Design the moving plate of a spring-applied motor brake. Six springs, 8.4 N each, push it off a magnet's face onto a friction disc; the magnet pulls it back through a gap of 0.1 mm, or 0.22 mm when worn. About the shaft's axis, the magnet has an inner pole from 8 to 15 mm diameter and an outer one from 23.6 to 31.2 mm, and sends 0.11 mWb through the plate at release. The springs press at radius 13.7 mm, every 60° from 0°. The disc rubs from 19 to 23.5 mm and drags with 0.22 N m. Three fixed posts, 3.2 mm thick, stand at radius 13.7 mm, at 90, 210 and 330°; their length will follow your plate. A 7.97 mm shaft turns inside, and a 31.6 mm bore lies outside. Two 1 mm leads pass at 270°, radius 14.4 mm, 3.2 mm apart. 10,000 are needed yearly.

Flux and flatness decide this plate. It is blanked from DC01, a soft low-carbon steel, then ground on both faces, because the gap is only 0.1 mm. 

The flux crosses the plate most densely at the rim of the inner pole: π × 15 × 1.8 = 85 mm² at a thickness of 1.8 mm. That gives 0.11 mWb / 85 mm² = 1.3 T, which this steel carries.

The outside matches the pole at 31.2 mm. The 8.4 mm bore covers nearly all of the inner pole and clears the shaft by 0.2 mm. Three open slots, 3.4 mm wide, slide on the posts and stop the plate from turning; each takes about 0.22 / 0.0137 / 3 = 5 N. They end outside the rubbing ring. A notch 5 mm wide, from radius 13 mm outward, lets the leads past.

The part in build123d (millimetres):

```python
"""Armature."""

import math
from build123d import *

BRAKE_R = 13.7
BRAKE_ANGLES = (90, 210, 330)
YOKE_D = 31.2
ARMATURE_T = 1.8
ARMATURE_BORE = 8.4
LEAD_NOTCH_W, LEAD_NOTCH_R = 5, 13
SPACER_SLOT = 3.4


def polar(r, degrees):
    return r * math.cos(math.radians(degrees)), r * math.sin(math.radians(degrees))


def armature_section():
    """Three slots ride on the posts. The notch lets the two leads run forward past the plate, inside the 31.6 mm bore around it."""
    with BuildSketch() as sketch:
        Circle(YOKE_D / 2)
        for angle in BRAKE_ANGLES:
            SlotCenterPoint(polar(BRAKE_R + 2, angle), polar(BRAKE_R, angle), SPACER_SLOT, mode=Mode.SUBTRACT)
        with Locations((0, -LEAD_NOTCH_R)):
            RectangleRounded(LEAD_NOTCH_W, YOKE_D, 1, align=(Align.CENTER, Align.MAX), mode=Mode.SUBTRACT)
        fillet([v for v in sketch.vertices() if abs(Vector(v).length - YOKE_D / 2) < 0.01 and abs(v.Y) > 0.01], 1)
        Circle(ARMATURE_BORE / 2, mode=Mode.SUBTRACT)
    return sketch.sketch


with BuildPart() as armature:
    extrude(armature_section(), ARMATURE_T)

result = armature.part
```
